Under the deck of a painting machine, air tubes and electric leads run lengthwise beside a 40 mm square steel tube with 4 mm corner radii. Design the support that carries them.
- It hangs from the tube's upright inner face; the deck lies directly on top of the tube.
- The bundle is up to 200 wide and 20 high. Its underside should lie about 110 below the tube's top.
- Leads must go in from above or from the side, without threading, and must not slide off.
- Each support carries 3 kg at most.
- No edge may cut a tube.
- 120 a year.

An open hook lets the fitter lay the bundle in. I cut a strip 30 wide from 3 mm S235 and bend it twice: down the tube's face, out under the leads, and up into a lip. The floor is 220 wide inside, and the lip stands 26.5 above it, higher than the bundle.

If all 30 N lay at the lip, the bend at the back would see 30 × 223 = 6.7 N m. Divided by the 44 mm³ that the strip has with its edges rounded, that is 152 MPa, below yield.

The strip starts 8 below the tube's top, on the flat beneath the corner radius, and leaves 28 of flat face for welding. The free corners are rounded 5 to spare the tubes, and the hook is powder-coated with the frame. But the air tubes also lie across the strip's long edges and pass over the lip's top, and a square edge there could cut them. So the edges of both faces are rounded to a 1 mm radius all round the strip, before it is bent. The rounding runs on up the steel tube's face, where the weld fills it.

The model, in build123d:

```python
"""Cable hook."""

from build123d import *

UP = (0, 0, 1)
BOTH = (-1, 1)
BRACKET = 3
CABLE_HOOK = (30, 225, 113, 28)


def bent_section(plane, points, thickness, radius=None):
    """The section of a bent sheet whose middle runs through the points."""
    radius = radius or thickness
    line = [Vector(p) for p in points]
    ways = [(b - a).normalized() for a, b in zip(line, line[1:])]
    sides = {}
    for side in BOTH:
        sides[side] = []
        for point, before, after in zip(line, ways[:1] + ways, ways + ways[-1:]):
            mitre = Vector(UP).cross(before + after) / (1 + before.dot(after))
            inside = side * before.cross(after).Z > 0
            sides[side].append((point + mitre * (side * thickness / 2), radius if inside else radius + thickness))
    with BuildSketch(plane) as section:
        Polygon(*[tuple(corner)[:2] for corner, _ in sides[-1] + sides[1][::-1]], align=None)
        for corner, size in sides[-1][1:-1] + sides[1][1:-1]:
            fillet(section.vertices().sort_by_distance(corner)[0], size)
    return section.sketch


def round_corners(sheet, thickness, radius):
    """Rounds the free corners of a bent strip."""
    fillet([edge for edge in sheet.edges().filter_by(GeomType.LINE) if abs(edge.length - thickness) < 0.01], radius)


width, reach, drop, lip = CABLE_HOOK
with BuildPart() as hook:
    extrude(bent_section(Plane.YZ, [(-BRACKET / 2, -8), (-BRACKET / 2, -drop), (-reach, -drop), (-reach, lip - drop)], BRACKET), amount=width / 2, both=True)
    round_corners(hook, BRACKET, 5)
    fillet(hook.edges().filter_by(Axis.X).group_by(Axis.Z)[-1], 1)  # from the top end it runs on round both faces: no edge cuts a tube

result = hook.part
```
